- 400,000 a year, four to a toy truck that rolls on floors and carpets.
- Datum: the wheel's axis and the tyre's middle plane; outboard is positive.
- The axle is 20 mm above the floor, which fixes the rolling diameter at 40 mm.
- Rim: a separate coloured disc, 27.9 mm across, lying from +5.6 to +8.6 mm. Two hooks on its back, 6 mm wide, pass inboard at a radius of 12.65 mm. Their barbs reach a radius of 13.1 mm and face outboard at +4.0 mm.
- The rim's hub is 15 mm across and is held on the axle by a screw from outside.
- Chassis side: −10.7 mm, with 0.3 mm of end play to allow for. Deck: 21.6 mm above the axis.
- Load: 88 N when a child leans over one wheel; a 67 N pull outward.
- It must look like a chunky truck tyre and cost very little.

Price rules out rubber and overmoulding, so the tyre is a plain ring of PP, lighter than ABS by about a seventh.

The rim lies in a 28 mm bore against a ledge at +5.6 mm. The ledge is inboard of the rim, so a child who pulls the tyre outward pulls it against the rim and the screw, not against the hooks. It is 1.4 mm thick, which leaves the barbs 0.2 mm to spring out behind it, and its 25.4 mm opening lets them pass with a small squeeze.

The ring is 19.6 mm wide. Pushed inboard, it moves by the wheel's 0.3 mm of end play and by the 0.2 mm before the barbs catch it, so its inboard edge still keeps 0.4 mm from the chassis. It is hollow from inboard, and a pocket continues behind the rim's seat to keep that wall at 1.2 mm.

A centre rib carries the full 40 mm. On each side of it are sixteen grooves, 1.1 mm deep, staggered by half a pitch. The mould parts on that rib, and every groove draws straight, without slides.

CAD program (build123d, mm):

```python
"""Tyre. A hollow ring with a centre rib and staggered bars; the rim sits on a ledge in its bore."""

from build123d import *

WALL = 1.4
DRAFT = 1
WHEEL_R = 20
TYRE_HALF, CENTRE_RIB_HALF = 9.8, 1.8
BAR_R, SHOULDER_R, SHOULDER_Z, SIDEWALL_R = 19.8, 19.5, 7.5, 17.5
BARS, GROOVE_W, GROOVE_DEPTH = 16, 4.2, 1.1
BORE_R = 14
TYRE_INSIDE_R = 17.1
RIM_SEAT = 5.6
LEDGE_R = 12.7


def outline(corners, plane=Plane.XY, inset=0):
    """A sketch through corners (u, v) or (u, v, radius)."""
    with BuildSketch(plane) as sketch:
        Polygon(*[corner[:2] for corner in corners], align=None)
        for u, v, *radius in corners:
            if radius:
                fillet(sketch.vertices().sort_by_distance((u, v, 0))[0], radius[0])
        if inset:
            offset(amount=-inset, kind=Kind.INTERSECTION)
    return sketch.sketch


def turned(corners):
    """A profile (radius, z), revolved about z."""
    with BuildPart() as solid:
        revolve(outline(corners, Plane.XZ), Axis.Z)
    return solid.part


def tyre_casing(depth=0):
    """The tyre's outside over its bars, or at the floor of grooves of that depth."""
    crown, shoulder, rib_edge = BAR_R - depth, SHOULDER_R - depth, WHEEL_R - 0.1
    inner_edge, sidewall = TYRE_INSIDE_R + WALL - 0.4 * depth, TYRE_HALF - 0.8 * depth
    return turned([(0, -TYRE_HALF), (inner_edge, -TYRE_HALF), (shoulder + 0.1, -SHOULDER_Z), (crown, -CENTRE_RIB_HALF), (rib_edge, -CENTRE_RIB_HALF), (WHEEL_R, 0),
                   (rib_edge, CENTRE_RIB_HALF), (crown, CENTRE_RIB_HALF), (shoulder, SHOULDER_Z - 0.6 * depth), (SIDEWALL_R, sidewall), (0, sidewall)])


seat_wall, ceiling = BORE_R + 1.2, SHOULDER_Z - 0.3
hollow = [(0, -TYRE_HALF), (TYRE_INSIDE_R, -TYRE_HALF), (TYRE_INSIDE_R - 0.2, ceiling), (seat_wall + 0.1, ceiling), (seat_wall, RIM_SEAT - WALL), (0, RIM_SEAT - WALL)]
rim_seat = [(0, 0), (LEDGE_R, 0), (LEDGE_R, RIM_SEAT - 0.3), (LEDGE_R + 0.3, RIM_SEAT), (BORE_R, RIM_SEAT), (BORE_R + 0.05, TYRE_HALF - 0.4), (BORE_R + 0.4, TYRE_HALF), (0, TYRE_HALF)]
with BuildPart() as grooves:
    for way, stagger in ((1, 0), (-1, 180 / BARS)):
        with BuildSketch(Plane.XY.offset(way * CENTRE_RIB_HALF)):
            with PolarLocations(BAR_R - GROOVE_DEPTH / 2, BARS, stagger):
                Rectangle(5, GROOVE_W)
        extrude(amount=way * TYRE_HALF, taper=-DRAFT)
    add(tyre_casing(GROOVE_DEPTH), mode=Mode.SUBTRACT)
with BuildPart() as tyre:
    add(tyre_casing())
    add(grooves.part, mode=Mode.SUBTRACT)
    add(turned(hollow), mode=Mode.SUBTRACT)
    add(turned(rim_seat), mode=Mode.SUBTRACT)

result = tyre.part
```
